This bracket carries the pulley of a hand-set alternator belt tensioner on a flat engine face. Seen from the front, two M8 bolts in tapped holes lie 32 mm below the pulley's pin, at mid-adjustment 41 mm right and 99 mm left of it; the bracket must slide at least 15 mm along their line, pushed by a bar of up to 9 mm, and be clamped there by the bolts. The pin has a 30 mm foot that bears on the front face and a 14.08 mm knurled tail, with a 0.4 mm root radius, that is riveted at the back and must end short of the engine. The belt pulls with 1,000 N in any direction, 19 mm ahead of the front face. Its rear edge runs 14.1 mm from the engine, and the bolt heads with washers, up to 7.25 mm high, must pass behind it. Expect salt water and 100 °C; 50,000 are needed a year.

The pull tips the pin with 19 N·m, so bending beside the bolts sets the thickness. In S355 steel at 5 mm I estimate 220 MPa just outside the near washer, a margin of 1.6. It also leaves the bolt heads 1.85 mm behind the belt.

Two slots in line, 9 × 27 mm, give an M8 shank 19 mm of travel. The thinnest wall at a slot's end is 5 mm, one plate thickness, which punches cleanly. The outline is a triangle with round corners: 12 mm radius round the slots and 21 mm behind the pin, so that the whole foot is supported.

The pin hole is 14 mm, for a press fit on the tail. Its front edge is rounded 0.4 mm to clear the root radius, and a 90 degree countersink, 19 mm across at the back, takes the rivet. A 10 mm hole takes the bar. At this volume a progressive die makes every hole and the outline, and a black e-coat keeps off salt.

The part in CadQuery (millimetres):

```python
"""Plate, about the pin's axis. z = 0 is the face toward the pulley, and +z runs to the engine.

Seen from the front, +x therefore runs to the left; +y is up.
"""

import math

import cadquery as cq

PLATE_T, PLATE_EDGE = 5, 0.4
APEX_R, APEX_AT = 21, (6, 0)  # behind the pulley
TIP_R, SLOT_Y = 12, -32
TIPS = ((-47.5, SLOT_Y), (108, SLOT_Y))
SLOT_W = 9  # ISO 273 clearance for M8
SLOT_L = 18
SLOTS = ((-41, SLOT_Y), (99, SLOT_Y))  # the far slot's length is that of the near one
LEVER_HOLE, LEVER_AT = 10, (62, -21)  # for the bar that levers the plate along
PIN_HOLE, SINK_D = 14, 19  # in the plate, with a 90 degree countersink for the rivet


def tangent(c1, r1, c2, r2):
    """Ends of the outer tangent of two circles, on the right going from c1 to c2."""
    dx, dy = c2[0] - c1[0], c2[1] - c1[1]
    a = math.atan2(dy, dx) - math.acos((r1 - r2) / math.hypot(dx, dy))
    return [(x + r * math.cos(a), y + r * math.sin(a)) for (x, y), r in ((c1, r1), (c2, r2))]


def plate_outline():
    """A triangle with round corners."""
    near, far = TIPS
    bottom = tangent(near, TIP_R, far, TIP_R)
    right = tangent(far, TIP_R, APEX_AT, APEX_R)
    left = tangent(APEX_AT, APEX_R, near, TIP_R)
    return (
        cq.Workplane("XY")
        .moveTo(*bottom[0])
        .lineTo(*bottom[1])
        .tangentArcPoint(right[0], relative=False)
        .lineTo(*right[1])
        .tangentArcPoint(left[0], relative=False)
        .lineTo(*left[1])
        .tangentArcPoint(bottom[0], relative=False)
        .close()
    )


plate = (
    plate_outline()
    .extrude(PLATE_T)
    .pushPoints([(0, 0)])
    .circle(PIN_HOLE / 2)
    .pushPoints(SLOTS)
    .slot2D(SLOT_L + SLOT_W, SLOT_W)
    .pushPoints([LEVER_AT])
    .circle(LEVER_HOLE / 2)
    .cutThruAll()
)
plate = plate.faces("|Z").edges().fillet(PLATE_EDGE)
plate = (
    plate.faces(">Z")
    .workplane(origin=(0, 0, PLATE_T))
    .cskHole(PIN_HOLE, SINK_D, 90)
)

result = plate
```
